- Holds the left rear wheel of a three-wheeled model cart that lands from flight.
- Datum: the keel's rear face (x = 0, forward positive), mid-plane and underside.
- Keel, rear face: M3 inserts at y 5.5 and 15.5, z 39.
- Keel, left side (y 21): M3 insert at x 27.5, z 6; its screw comes from outside.
- The mast's lower edge is at z 44, directly above the leg; the right leg begins at the mid-plane.
- Wheel: 58 mm across on a 4 mm axle at x -7, z -24. Its inner washer bears on the leg at y 55, and its centre is at y 69.
- Landing: 30 N upward on this wheel for a moment.
- 150 a year.

The wheel stands well outside the keel, so the leg mainly bends sideways. I print it in PETG on its rear face, which runs the layers along the shin.

The shin is 12 mm deep and narrows from about 9.8 to 7.7 mm across its slope. The hip is stressed most, at its outer screw: 30 N at 53.5 mm gives 1,605 N mm on 208 mm³, or 8 MPa, even if nothing else helps.

A brace also runs forward from the shin to the keel's side, so the leg is held at two places well apart and resists being pushed back. Its screw head is sunk, leaving 6.4 mm to grip.

The hip is 13 mm thick and 10 mm high, and starts 0.2 mm from the mid-plane to leave play for the right leg. The foot is 8 mm thick with a 4.3 mm hole for the axle.

The model, in CadQuery:

```python
"""Left leg.

The origin is on the mid-plane, 10 mm behind the keel's rear face and 44 mm above its underside.
The z values among the constants count from the ground, 53 mm below that underside.
"""

import cadquery as cq

M3_CLEAR = 3.4
M4_CLEAR = 4.3
PLAY = 0.4
KEEL_W = 42
FRONT_T = 6.4
MAST_Z = 97
MAST_T = 10
WHEEL_D = 58
AXLE_X, LEG_W, FOOT_Y, FOOT_T, KNEE_Z = 3, 12, 55, 8, 51
HIP_Y, HIP_T, HIP_H, SHIN_Y = 33, 13, 10, 31
SHOE = [(KEEL_W / 2, 39, 60, 20, 14), (30, 27, 55.5, 20, 14)]  # y, x, z, length, height
BRACE = [(30, 25.5, 55.5, 17, 11), (48, 4.5, 46, 13, 10)]
LEG_SCREWS_Y = (5.5, 15.5)
BRACE_SCREW = (37.5, 59)
AXLE_Z = WHEEL_D / 2

knee, axle, back = KNEE_Z - MAST_Z, AXLE_Z - MAST_Z, MAST_T - HIP_T
toe = axle - LEG_W / 2

hip = (
    cq.Workplane("YZ", origin=(back, 0, 0))
    .polyline([(PLAY / 2, 0), (PLAY / 2, -HIP_H), (HIP_Y, -HIP_H), (HIP_Y, -3), (HIP_Y - 3, 0)])
    .close()
    .extrude(HIP_T)
)
shin = (
    cq.Workplane("YZ", origin=(back, 0, 0))
    .polyline([
        (SHIN_Y, -HIP_H),
        (SHIN_Y - LEG_W, -HIP_H),
        (FOOT_Y - FOOT_T, knee - 2),
        (FOOT_Y - FOOT_T, toe),
        (FOOT_Y, toe),
        (FOOT_Y, knee),
    ])
    .close()
    .extrude(LEG_W)
    .faces("<Z")
    .edges("|Y")
    .chamfer(3)
)
leg = hip.union(shin)

for (y0, x0, z0, length0, height0), (y1, x1, z1, length1, height1) in (SHOE, BRACE):
    leg = leg.union(
        cq.Workplane("XZ", origin=(x0, y0, z0 - MAST_Z))
        .rect(length0, height0)
        .transformed(offset=(x1 - x0, z1 - z0, y0 - y1))
        .rect(length1, height1)
        .loft()
    )

axle_hole = (
    cq.Workplane("XZ", origin=(AXLE_X, FOOT_Y, axle))
    .circle(M4_CLEAR / 2)
    .extrude(2 * FOOT_T, both=True)
)
leg_screws = (
    cq.Workplane("YZ", origin=(MAST_T, 0, -HIP_H / 2))
    .pushPoints([(y, 0) for y in LEG_SCREWS_Y])
    .circle(M3_CLEAR / 2)
    .extrude(2 * HIP_T, both=True)
)

# the brace's screw is driven from outside
screw_x, screw_z = BRACE_SCREW[0], BRACE_SCREW[1] - MAST_Z
head_y = KEEL_W / 2 + FRONT_T  # the screw head rests here
brace_screw = (
    cq.Workplane("XZ", origin=(screw_x, head_y + 2, screw_z))
    .circle(M3_CLEAR / 2)
    .extrude(20)
)
screw_head = (
    cq.Workplane("XZ", origin=(screw_x, head_y, screw_z))
    .circle(3.2)
    .extrude(-20)
)

result = leg.cut(axle_hole).cut(leg_screws).cut(brace_screw).cut(screw_head)
```
